Datum: the slew axis of a palletiser, x toward the front, levels from the floor.

- Job: the removable part of the base's deck, over the slew stop. It keeps film and cardboard out.
- It must uncover the stop and its buffers: x 210 to 335, y -132 to 132 mm.
- Moving parts below rise to 98 mm. The frame's top is at 100 mm, and the deck's surface is at 105 mm.
- The frame offers a cross member at x 335 to 415 and a side beam at y 285 to 365 mm. M5 threads are at (375, -170), (375, 30), (375, 230), (180, 325) and (390, 325).
- A disc of 205 mm radius turns in the deck, flush with it.
- The remaining deck will be cut to follow this part's edge. The whole deck ends at x 445, y 360 mm.
- It carries no machine load. 60 a year.

Only 2 mm lie between the moving stop and the frame's top, so ribs or bent edges underneath are out. A flat 5 mm S235 plate fills the step from 100 to 105 mm exactly. It is laser-cut and powder-coated.

The plate runs from x 148 to 445 and from y -204 to 360 mm. That is more than the stop needs, but it lets the plate rest on both the cross member and the side beam and use all five threads. Lifting it bares the stop and both buffers at once.

The inner edge follows a 208 mm radius, 3 mm clear of the turning disc. The screws are countersunk, so nothing stands above the deck. An M5 countersink takes 2.9 mm of the 5 mm and leaves a sound edge below the head.

The model, in OpenSCAD:

```openscad
// Deck hatch. The origin lies on the slew axis, level with the frame's top, 100 mm above the floor.

$fn = 96;

SCREW = 5;
CLEAR = 5.5;  // ISO 273
SUNK_HEAD = 2.24;  // ISO 10642, times the thread
BASE_W = 730;
BEAM_W = 80;
BEAM_Y = (BASE_W - BEAM_W) / 2;
CROSS_X = 375;
DECK_L = 890;
DECK_W = 720;
DECK_T = 5;
DECK_HOLE = 416;
DECK_R = 6;
HATCH_X = 145;
HATCH_Y = -207;
HATCH_GAP = 6;
BEAM_SCREWS = [-390, -130, 110, 180, 390];
CROSS_SCREWS = [-240, -170, 30, 230];
eps = 0.01;

DECK_SCREWS = [
    for (x = BEAM_SCREWS, s = [-1, 1]) [x, s * BEAM_Y],
    for (y = CROSS_SCREWS, s = [-1, 1]) [s * CROSS_X, y]
];

// A countersunk screw hole, down from the deck's top.
module countersunk() {
    head_r = SUNK_HEAD * SCREW / 2;
    sink = head_r - CLEAR / 2;
    translate([0, 0, -eps])
        cylinder(h = DECK_T + 2 * eps, d = CLEAR);
    translate([0, 0, DECK_T - sink])
        cylinder(h = sink + eps, r1 = CLEAR / 2, r2 = head_r + eps);
}

// The deck's outline on the hatch's side of the seam.
module hatch_section() {
    gap = HATCH_GAP / 2;
    intersection() {
        difference() {
            offset(r = DECK_R)
                square([DECK_L - 2 * DECK_R, DECK_W - 2 * DECK_R], center = true);
            circle(d = DECK_HOLE, $fn = 360);
        }
        translate([HATCH_X + gap, HATCH_Y + gap])
            square([DECK_L, 2 * DECK_W]);
    }
}

difference() {
    linear_extrude(DECK_T)
        hatch_section();
    for (p = DECK_SCREWS)
        translate(p)
            countersunk();
}
```
